- Rear half of a robot's torso skin. It comes off for service and carries only itself.
- Datum: floor, and the upright plane where it meets the front half.
- Half width at that joint, as height / mm: 815/113, 905/136, 985/151, 1070/158, 1130/157, 1170/150, 1198/136, 1212/121, 1222/102.
- Back panel: 170 x 236 mm, centred 1015 high, screwed to the frame. It carries fan, loudspeakers and stop button, which need an opening behind them. It has screw bosses about 38 mm off centre at height 903 and 42 mm at 1127. It is hollow, and only its 3 mm rim and these bosses meet the skin.
- The front half has a lip behind each side joint, with bosses about 38 mm behind the plane, at heights 930 and 1040.
- Each shoulder has a fixed flat ring. Its axis passes 142 mm off centre at height 1147 and rises outward by 15 degrees. Its back face crosses the axis 0.4 mm outward of that point. Keep 1.2 mm off this face.
- A fixed collar, an oval 200 mm wide and 164 mm deep, is to cover the top edge, and the shell drops 26 mm to leave it.
- Indoor use, 50 a year.

It is a large, smooth, lightly loaded skin. For 50 a year I vacuum form it from ABS, then rout and paint it. Forming stretches the sheet to about 1.7 times its area, so I start from 5 mm sheet to end with a wall of about 3 mm. One forming tool costs far less than an injection mould.

The joint plane is the widest section, so the half shell leaves its tool straight backward, without undercuts. It is 110 mm deep behind the joint. A 0.4 mm seam parts it from the front half.

The back panel is the strong piece here, so the shell hangs on it. A 146 x 210 mm window leaves a border of 12 to 13 mm under the panel. The panel's 3 mm rim is bonded to it, and four screws from inside back up the bond. Countersunk screws at the sides pull the edges onto the front half's lips.

At each shoulder the shell is cut flat, at the ring's own lean and 1.2 mm short of it, since formed edges vary. The top ends at 1224 mm, under the collar all the way round. The skin narrows quickly there. With a top at 1222 mm the edge would lie 102 mm off centre at the sides and the collar's rim 100 mm, so up to 2 mm of sawn edge would show over the first 22 mm behind the joint. At 1224 mm the edge lies 97.4 mm off centre, 2.6 mm inside the rim. The collar's rim is lowest at the back, at about 1200 mm. Dropped by 26 mm, the shell's top stands at 1198 mm and passes nearly 2 mm under it. I ask the front half's designer for the same 1224 mm, so that the two top edges meet at the joint.

The model, in FreeCAD:

```python
"""Chest back."""

import math

import FreeCAD as App
import Part
from FreeCAD import Vector

CHEST = ((815, 113, 95, 95, 2.5, 0, 0), (905, 136, 105, 103, 2.6, 0, 0), (985, 151, 113, 108, 2.7, 0, 0), (1070, 158, 117, 110, 2.8, 0, 0),
         (1130, 157, 114, 108, 2.8, 0, 0), (1170, 150, 103, 99, 2.7, 0, 0), (1198, 136, 84, 82, 2.5, 0, 0), (1212, 121, 70, 69, 2.3, 0, 0),
         (1222, 102, 59, 58, 2.2, 0, 0), (1232, 76, 49, 48, 2.1, 0, 0), (1241, 47, 41, 41, 2, 0, 0))
SHELL = 3
SEAM = 0.4
CHEST_PLAY = 1.2
CLEAR = {2: 2.4, 2.5: 2.9, 3: 3.4, 4: 4.5, 5: 5.5, 6: 6.6, 8: 9}
SHELL_SINK = 6.4
CHEST_Z = 819
CHEST_TOP = 1224  # high enough for the collar to cover the edge at the sides, low enough to drop clear of it
CHEST_LIP_SCREWS = [(930, 20), (1040, 20)]
CHEST_SCREWS = [(903, 74), (1127, 75)]  # from inside, into the back panel
BACK_WINDOW = (146, 210)
BACK_Z = 1015
SHOULDER_RISE = 15
SHOULDER_AT = App.Placement(Vector(142, 0, 1147), App.Rotation(Vector(0, 1, 0), 90 - SHOULDER_RISE))


def bends_of(rows):
    """Second derivatives of the natural spline through the rows."""
    steps, bends = [b[0] - a[0] for a, b in zip(rows, rows[1:])], [[0] * 7 for _ in rows]
    for _ in range(30):
        for k, (h, g) in enumerate(zip(steps, steps[1:]), 1):
            bends[k] = [(6 * ((c - b) / g - (b - a) / h) - h * p - g * q) / (2 * (h + g)) for a, b, c, p, q in zip(*rows[k - 1:k + 2], bends[k - 1], bends[k + 1])]
    return bends


CHEST_BENDS = bends_of(CHEST)


def outer_point(z, turn):
    """The skin at height z, turn degrees round from +x."""
    k = min(max(sum(r[0] <= z for r in CHEST) - 1, 0), len(CHEST) - 2)
    h = CHEST[k + 1][0] - CHEST[k][0]
    t = (z - CHEST[k][0]) / h
    cube = lambda f: max(f, 0) ** 3 - f if f <= 1 else 2 * (f - 1)
    _, wide, front, back, n, taper, middle = (a + t * (b - a) + h * h / 6 * (cube(1 - t) * p + cube(t) * q) for a, b, p, q in zip(*CHEST[k:k + 2], *CHEST_BENDS[k:k + 2]))
    c, s = math.cos(math.radians(turn)), math.sin(math.radians(turn))
    r = (abs(c) ** n + abs(s) ** n) ** (-1 / n)
    return Vector(middle + wide * r * c * (1 - taper * r * s), (back if s > 0 else front) * r * s, z)


def on_skin(z, turn, inset=0):
    """The point at height z that lies inset under the skin, and the skin's normal there."""
    source = z
    for _ in range(6 if inset else 1):
        p = outer_point(source, turn)
        normal = (outer_point(source, turn + 0.05) - outer_point(source, turn - 0.05)).cross(outer_point(source + 0.05, turn) - p)
        normal.normalize()
        source = z + inset * normal.z
    p = p - normal * inset
    return Vector(p.x, p.y, z), normal


def section(z, inset):
    """The closed outline at height z, inset under the skin."""
    curve = Part.BSplineCurve()
    curve.interpolate(Points=[on_skin(z, 37.5 + 7.5 * k, inset)[0] for k in range(48)],
                      PeriodicFlag=True, Parameters=[float(k) for k in range(49)])
    return Part.Wire([curve.toShape()])


def skin(z0, z1, inset=0):
    """The solid inside a skin between two heights, lofted through sections at even steps along its flank."""
    heights = [z0 + (z1 - z0) * k / 200 for k in range(201)]
    flank = [on_skin(z, -60, inset)[0] for z in heights]
    run = [sum((b - a).Length for a, b in zip(flank, flank[1:k + 1])) for k in range(0, 201)]
    count = min(max(round(run[-1] / 16), 4), 30)
    levels = [min(zip(run, heights), key=lambda e: abs(e[0] - run[-1] * k / count))[1] for k in range(count + 1)]
    return Part.makeLoft([section(z, inset) for z in levels], True, False, False, 8)


def layer(z0, z1, outer, inner):
    """What lies between two depths under a skin."""
    return skin(z0, z1, outer).cut(skin(z0 - 1, z1 + 1, inner))


def both_sides(spots):
    return [(z, t) for z, turn in spots for t in (turn, 180 - turn)]


def block(x0, x1, y0, y1, z0, z1):
    return Part.makeBox(x1 - x0, y1 - y0, z1 - z0, Vector(x0, y0, z0))


def countersunk(point, normal, head, depth, d=3):
    r = CLEAR[d] / 2
    sink = head / 2 - r
    hole = Part.makeCylinder(r, depth - sink, point - normal * depth, normal)
    cone = Part.makeCone(r, head / 2 + 1, sink + 1, point - normal * sink, normal)
    return hole.fuse(cone)


def shell_holes(spots):
    return [countersunk(*on_skin(*spot), SHELL_SINK, 2 * SHELL) for spot in spots]


def holes_under_trim(spots):
    holes = []
    for spot in spots:
        point, normal = on_skin(*spot)
        holes.append(Part.makeCylinder(CLEAR[3] / 2, 2 * SHELL + 1, point - normal * 2 * SHELL, normal))
    return holes


def shoulder_frame(s):
    return App.Placement(Vector(0, 0, 0), App.Rotation(Vector(0, 0, 1), 90 - 90 * s)) * SHOULDER_AT


def chest_half():
    shell = layer(CHEST_Z, CHEST_TOP, 0, SHELL)
    shell = shell.common(block(-200, 200, SEAM / 2, 200, 700, 1300))
    shoulder = block(-120, 120, -120, 120, SEAM - CHEST_PLAY, 60)
    for s in (1, -1):
        shell = shell.cut(shoulder.transformed(shoulder_frame(s).toMatrix()))
    return shell.cut(holes_under_trim(both_sides(CHEST_SCREWS)))


def make_chest_back():
    shell = chest_half()
    wide, high = BACK_WINDOW
    window = block(-wide / 2, wide / 2, 0, 150, BACK_Z - high / 2, BACK_Z + high / 2)
    window = window.makeFillet(15, [e for e in window.Edges if e.BoundBox.YLength > 100])
    shell = shell.cut(window)
    return shell.cut(shell_holes(both_sides(CHEST_LIP_SCREWS)))


result = make_chest_back()
Part.show(result)
```
